We need the outer cover of a plug-in surge cartridge, the part that the user grips and pulls. It must insulate at 500 V DC, survive a hot varistor inside and come out by finger and thumb. 40,000 a year.

Datum: x forward from the rail, y up from the cartridge's middle, in mm. The bay is 45.2 high, 17.8 wide per cartridge, with its floor at x 19.9 and its shoulders at x 44. Guide slots run along the bay, 2.3 wide above and 3.9 below, their bottoms at y ±23.9.

Inside goes a tray, 42 high and 14.4 wide, pushed in from the rear. It reaches x 66.6, and its barbs stand out to y ±21.7 at x 21.5 to 23.1. A status flag, 11 wide, stands just behind the front at y 17.5 and has to be seen.

Everything inside comes on the tray, so the cover can be a plain box, open at the rear: 44.8 × 17.6 mm at its mouth and 48 long. It stands 24 mm proud of the shoulders, enough for finger and thumb. Half a degree of draft narrows it toward the front, and the mouth is its widest place in the bay.

A rib on each end runs in the guide slots, 2 mm wide above and 3.6 below, so a cartridge turned over won't go in. Near the mouth a 12 mm wide window in each end wall catches the tray's barbs; it snaps shut without screws or glue. Slides core these two windows.

In front, an opening of 4.4 × 11.5 mm shows the flag. The walls are 1.2 mm of unfilled, flame-retardant nylon, tough enough to spring over the barbs.

The part in CadQuery (millimetres):

```python
"""Cartridge sleeve."""

import math

import cadquery as cq

DRAFT = 0.5
MODULE = 17.8
SHOULDER = 44
NOSE = 22.5
SURGE_FRONT = 68
BAY_FLOOR = 20
STATUS_WINDOW, STATUS_Y = (4.4, 11.5), 17.5
TRAY_X = 21.5
GUIDES, GUIDE_Y = {1: 2, -1: 3.6}, 23.9  # a cartridge's upper and lower rib differ, so that it goes in one way only


def pad(x0, y0, x1, y1, z0, z1, draft=DRAFT):
    """A rectangular rib or pocket that narrows from z0 to z1."""
    return (
        cq.Workplane("YZ", origin=(z0, 0, 0))
        .center((x0 + x1) / 2, (y0 + y1) / 2)
        .rect(abs(x1 - x0), abs(y1 - y0))
        .extrude(z1 - z0, taper=draft)
    )


def sleeve_window(side):
    depth = 31.6
    flare = 2 * depth * math.tan(math.radians(3))
    return (
        cq.Workplane("ZX", origin=(TRAY_X + 0.95, side * (NOSE - 1.6), 0))
        .rect(12, 2.1)
        .workplane(offset=side * depth)
        .rect(12 + flare, 2.1 + flare)
        .loft(ruled=True)
    )


(h, w), y = STATUS_WINDOW, STATUS_Y
bay_w, bay_h = 2 * NOSE - 2.6, MODULE - 2.6

sleeve = (
    cq.Workplane("YZ", origin=(BAY_FLOOR, 0, 0))
    .placeSketch(cq.Sketch().rect(2 * NOSE - 0.2, MODULE - 0.2).vertices().fillet(0.8))
    .extrude(SURGE_FRONT - BAY_FLOOR, taper=DRAFT)
    .cut(pad(-bay_w / 2, -bay_h / 2, bay_w / 2, bay_h / 2, BAY_FLOOR, SURGE_FRONT - 1.2))
    .cut(pad(y - h / 2, -w / 2, y + h / 2, w / 2, SURGE_FRONT, SURGE_FRONT - 1.2, draft=10))
)
for side, rib in GUIDES.items():
    sleeve = sleeve.union(
        pad(side * (NOSE - 1), -rib / 2, side * (GUIDE_Y - 0.15), rib / 2, BAY_FLOOR, SHOULDER)
    ).cut(sleeve_window(side))

result = sleeve
```
